To limit the stroke of a valve spindle, this part screws up and down in a bonnet under water at 16 bar, and it also seals the spindle. Heights are from the bonnet's floor: an 11 mm seal bore reaches 5.9 mm, a Tr16 x 3 thread runs from 8.9 to 21.5 mm, and a snap ring at 21.6 mm must stop the part after 2.7 mm of rise. The spindle is 2.95 mm across, sealed by two 2.8 x 1.5 O-rings behind a pressed-in gland ring, 7.04 mm across and 3 mm high under a 5.3 mm nose 0.8 mm high; its lower face must be at 19.8 mm when the valve is shut, and below it work a 7 mm washer and a 6.8 mm spring. A pointer with an 11 mm hexagon socket drives the part at 32.2 mm, or 34.2 mm when lifted, and its top is at 41.2 mm. Yearly need: 100,000.

Seal, thread and spindle bore must run true together, so I cut them in one chucking from brass C360 bar and then mill the hexagon.

Shut, the part starts 0.4 mm above the floor. Its 10.9 mm piston carries a 9 x 1 O-ring in a groove with a 9.4 mm root, a 20% squeeze. After 2.7 mm of rise the groove ends at 5.5 mm, still inside the seal bore. The thread is 7.6 mm long, and its upper face is the stop against the snap ring. At 16 bar the water loads it with about 150 N.

A 7.5 mm bore takes spring and washer. The gland ring rests on a shoulder, so the spindle's push does not load its press fit. Above it a 5.5 mm bore squeezes both spindle rings by 15%.

The hexagon is 10.9 mm across flats and 9 mm long, so the pointer drives it at every setting, lifted or not. The 38 mm length stays 0.1 mm below the pointer's top.

The model, in FreeCAD:

```python
"""Stuffing box. Heights are from its lower end, which is 0.4 mm above the bonnet's floor when shut."""

from math import cos, radians, sin, tan

import FreeCAD as App
import Part
from FreeCAD import Vector

PRESET_D = 16
PISTON_D = 11
SPINDLE_D = 3
BOX_NOSE_D = 8.5
BOX_L, BOX_PISTON_L, BOX_THREAD_Z, BOX_SHOULDER, BOX_NECK_D = 38, 10.2, 10.9, 18.5, 12  # shut, its thread stays clear of the bonnet's run-out
BOX_HEX, BOX_HEX_Z, BOX_HEX_TOP = 10.9, 26.5, 35.5
BOX_GROOVE_D, BOX_GROOVE_Z, BOX_GROOVE_W = 9.4, 1, 1.4
SPRING_BORE = 7.5
GLAND_Z = 19.4
GLAND_D = 7
GLAND_H = 3
PACKING_D, PACKING_LEAD, PACKING_L = 5.5, 0.8, 3.8
PLAY = 0.05
LEAD_IN = 0.3
SEAL_CONE = 20
GLAND_L = GLAND_H + PACKING_LEAD
PACKING_Z = GLAND_Z + GLAND_L


def slope(degrees):
    return tan(radians(degrees))


def land(d, z0, z1, first=0, last=0):
    """Corners of a diameter from z0 up to z1 with its chamfers, which are negative in a bore."""
    r = d / 2
    return [(r - first, z0)] * bool(first) + [(r, z0 + abs(first)), (r, z1 - abs(last))] + [(r - last, z1)] * bool(last)


def mouth(d, z, length):
    """The outer corner of the cone that leads a seal into a bore which ends at z."""
    return d / 2 + abs(length) * slope(SEAL_CONE), z + length


PISTON = land(PISTON_D - 2 * PLAY, 0, BOX_PISTON_L, LEAD_IN)
BOX_THREAD = land(PRESET_D, BOX_THREAD_Z, BOX_SHOULDER, last=0.2)
BOX_NECK = [*land(BOX_NECK_D, BOX_SHOULDER, BOX_HEX_TOP, last=0.8), *land(BOX_NOSE_D, BOX_HEX_TOP, BOX_L, last=LEAD_IN)]
PACKING = [mouth(PACKING_D, PACKING_Z, -PACKING_LEAD), *land(PACKING_D, PACKING_Z, PACKING_Z + PACKING_L)]
BOX_INSIDE = [*land(SPRING_BORE, 0, GLAND_Z), *land(GLAND_D, GLAND_Z, GLAND_Z + GLAND_H), *PACKING,
              *land(SPINDLE_D, PACKING_Z + PACKING_L, BOX_L, last=-0.2)]


def turned(corners):
    """The solid of a closed profile about the z axis."""
    points = [Vector(r, 0, z) for r, z in corners]
    section = Part.Face(Part.makePolygon(points + points[:1]))
    return section.revolve(Vector(0, 0, 0), Vector(0, 0, 1), 360)


def ring(bore, outside, z0, z1):
    return turned(land(outside, z0, z1) + land(bore, z0, z1)[::-1])


box = turned(PISTON + BOX_THREAD + BOX_NECK + BOX_INSIDE[::-1])
box = box.cut(ring(BOX_GROOVE_D, PISTON_D, BOX_GROOVE_Z, BOX_GROOVE_Z + BOX_GROOVE_W))

hex_r = BOX_HEX / 2 / cos(radians(30))
hex_points = [Vector(hex_r * cos(radians(a)), hex_r * sin(radians(a)), BOX_HEX_Z) for a in range(30, 390, 60)]
hexagon = Part.Face(Part.makePolygon(hex_points + hex_points[:1])).extrude(Vector(0, 0, BOX_L))
box = box.cut(Part.makeCylinder(PRESET_D / 2, BOX_L, Vector(0, 0, BOX_HEX_Z)).cut(hexagon))

result = box
Part.show(result)
```
